We need the end shield between a rover's wheel motor and its brake. The datum is the motor housing's end face, plus toward the brake.

- Motor housing: 78 mm outside, 58 mm bore, 10 mm deep.
- Cap over the brake: same diameters, its rim at +6.
- Rear shaft bearing: 6000 (10 x 26 x 8), from -5 to +3. A wave washer, 1.4 mm high as fitted, must push its outer ring toward the motor with 40 N.
- Brake: its friction disc, 33 mm across, rubs directly on your face at +12. Three M3 screws on a 40 mm circle hold it. It gives 0.5 N m.
- Four M4 tie screws on a 70 mm circle run through the whole stack.
- Three phase leads of 1.4 mm and a sensor lead of 1.6 mm pass at 25 mm radius.
- Angles, counterclockwise as seen from the motor: tie screws evenly from 45 degrees, brake screws evenly from 30, phase leads at 190, 210 and 230, sensor lead at 330.

Dust must stay out at both joints. Yearly need: eight.

The brake's disc decides the material. It would wear into aluminium, so the shield is 420 stainless, which also keeps the rubbing face free of rust.

It is turned from both sides: a 78 mm flange, 6 mm thick, with a 6 mm spigot on each side, 0.03 mm under the 58 mm bores. Each spigot has a groove for an O-ring.

The bearing's 26 mm seat is bored to +4.4, which leaves just the washer's 1.4 mm behind the ring. A 21 mm step behind it keeps the inner ring free, and a 12 mm hole lets the shaft through.

The M3 threads for the brake are blind. At 20 mm radius, 0.5 N m puts only about 8 N on each screw. Four 5 mm holes pass the tie screws, and four of 2.6 mm pass the leads one by one. Sharp mouths on these four could chafe through the insulation when the rover shakes, so both ends are countersunk to 3.6 mm, and their edges are smoothed before the leads go in.

The model, in build123d:

```python
"""Motor shield. Steel, because the brake's disc rubs on it.

The motor housing's end face, the brief's datum, lies at z = -128; the brake lies toward -z, which is the brief's plus.
"""

from functools import cache
from math import cos, radians, sin, tan
from build123d import *

PITCH = {3: 0.5, 4: 0.7, 5: 0.8, 6: 1, 8: 1.25, 12: 1, 16: 1.5, 22: 1.5, 40: 1.5}  # ISO 261, fine from M12
TAP_DEPTH = {3: 8, 4: 10, 5: 12, 6: 16, 8: 15}  # blind threads
EDGE = 0.5  # lead-in chamfers
SLIP = 0.03  # a spigot under its H7 bore
GROOVE_DEPTH = 1.5
GROOVE_W = 2.8
MOTOR_D = 78
COVER_T = 6
MOTOR_BEARING = (10, 15.1, 26, 8)  # 6000
MOTOR_COLLAR = (-123, -86)
MOTOR_SHOULDER_D = 21
PRELOAD_H = 1.4
SHIELD_Z, SHIELD_SPIGOT_D = -128, 58
CAP_Z = SHIELD_Z - COVER_T
BRAKE_Z = CAP_Z - COVER_T
BRAKE_SCREW_R = 20
SHAFT_WAY_D = 12  # the shaft's hole through the shield
LEAD_HOLE_R = 25
LEAD_HOLE_D = 2.6
LEAD_MOUTH_D = 3.6  # countersunk at both ends and smoothed, so that the leads don't chafe
LEAD_ANGLES = (330, 190, 210, 230)
TIE_R, TIE_HOLE = 35, 5
FLIP = Rot(180, 0, 0)


def circle_of(radius, count, start=0):
    return [(radius * cos(radians(start + 360 * k / count)), radius * sin(radians(start + 360 * k / count))) for k in range(count)]


def on_face(points, z, way=1):
    """Places on a face at height z that looks up (1) or down (-1)."""
    return [Pos(x, y, z) * (Location() if way > 0 else FLIP) for x, y in points]


def chamfered(corners):
    """The points of a half section (r, z); a third number chamfers that corner."""
    points = []
    for before, corner, after in zip(corners[-1:] + corners, corners, corners[1:] + corners[:1]):
        here = Vector(corner[:2])
        if len(corner) == 2:
            points.append(here)
        else:
            points += [here + (Vector(other[:2]) - here).normalized() * corner[2] for other in (before, after)]
    return [(p.X, p.Y) for p in points]


def half_section(corners):
    with BuildSketch(Plane.XZ, mode=Mode.PRIVATE) as section:
        Polygon(*chamfered(corners), align=None)
    return section.sketch


def turned(start, outside, inside=()):
    """The corners of a turned piece from its steps (diameter, up to z, chamfer if not the usual); outer corners are chamfered."""
    def corners(steps, sign):
        found, z = [], start
        radii = [-sign * 1e3, *(step[0] / 2 for step in steps), -sign * 1e3]
        for k, (d, to, *lead) in enumerate(steps):
            for at, neighbour in ((z, radii[k]), (to, radii[k + 2])):
                proud = sign * (d / 2 - neighbour)
                found.append((d / 2, at, min(*(lead or [EDGE]), proud / 2)) if proud > 0 else (d / 2, at))
            z = to
        return found
    return corners(outside, 1) + (corners(inside, -1)[::-1] or [(0, outside[-1][1]), (0, start)])


def band(d_from, d_to, z, width):
    """The corners of a plain ring or groove."""
    return [(d_from / 2, z), (d_to / 2, z), (d_to / 2, z + width), (d_from / 2, z + width)]


def o_ring_groove(bore, z):
    return band(bore - 2 * GROOVE_DEPTH, bore, z - GROOVE_W / 2, GROOVE_W)


@cache
def tapped(d):
    """The room of a blind tapped hole under z = 0: thread, three pitches of core hole, drill point."""
    depth = TAP_DEPTH[d]
    core, floor = (d - PITCH[d]) / 2, -depth - 3 * PITCH[d]
    with BuildPart(mode=Mode.PRIVATE) as room:
        revolve(half_section([(0, 0), (0, floor - core * tan(radians(20))), (core, floor), (core, -depth), (d / 2, -depth), (d / 2, 0)]), Axis.Z)
    return room.part


TIE_SCREWS = circle_of(TIE_R, 4, 45)
BRAKE_SCREWS = circle_of(BRAKE_SCREW_R, 3, 30)
LEAD_HOLES = [circle_of(LEAD_HOLE_R, 1, angle)[0] for angle in LEAD_ANGLES]
MOTOR_SEATS = (MOTOR_COLLAR[0] - MOTOR_BEARING[3], MOTOR_COLLAR[1] + MOTOR_BEARING[3])
SHIELD_RING_Z = (CAP_Z - COVER_T / 2, SHIELD_Z + COVER_T / 2)
MOTOR_SHIELD = turned(BRAKE_Z, [(SHIELD_SPIGOT_D - SLIP, CAP_Z), (MOTOR_D, SHIELD_Z), (SHIELD_SPIGOT_D - SLIP, SHIELD_Z + COVER_T)],
                      [(SHAFT_WAY_D, MOTOR_SEATS[0] - 3), (MOTOR_SHOULDER_D, MOTOR_SEATS[0] - PRELOAD_H), (MOTOR_BEARING[2], SHIELD_Z + COVER_T)])
SHIELD_GROOVES = [o_ring_groove(SHIELD_SPIGOT_D, z) for z in SHIELD_RING_Z]

with BuildPart() as shield:
    revolve(half_section(MOTOR_SHIELD), Axis.Z)
    for groove in SHIELD_GROOVES:
        revolve(half_section(groove), Axis.Z, mode=Mode.SUBTRACT)
    for d, points in ((TIE_HOLE, TIE_SCREWS), (LEAD_HOLE_D, LEAD_HOLES)):
        with Locations(*on_face(points, SHIELD_Z)):
            Hole(d / 2)
    with Locations(*on_face(LEAD_HOLES, SHIELD_Z + COVER_T), *on_face(LEAD_HOLES, BRAKE_Z, -1)):
        Cone(LEAD_HOLE_D / 2, LEAD_MOUTH_D / 2, (LEAD_MOUTH_D - LEAD_HOLE_D) / 2, align=(Align.CENTER, Align.CENTER, Align.MAX), mode=Mode.SUBTRACT)
    add([place * tapped(3) for place in on_face(BRAKE_SCREWS, BRAKE_Z, -1)], mode=Mode.SUBTRACT)

result = shield.part
```
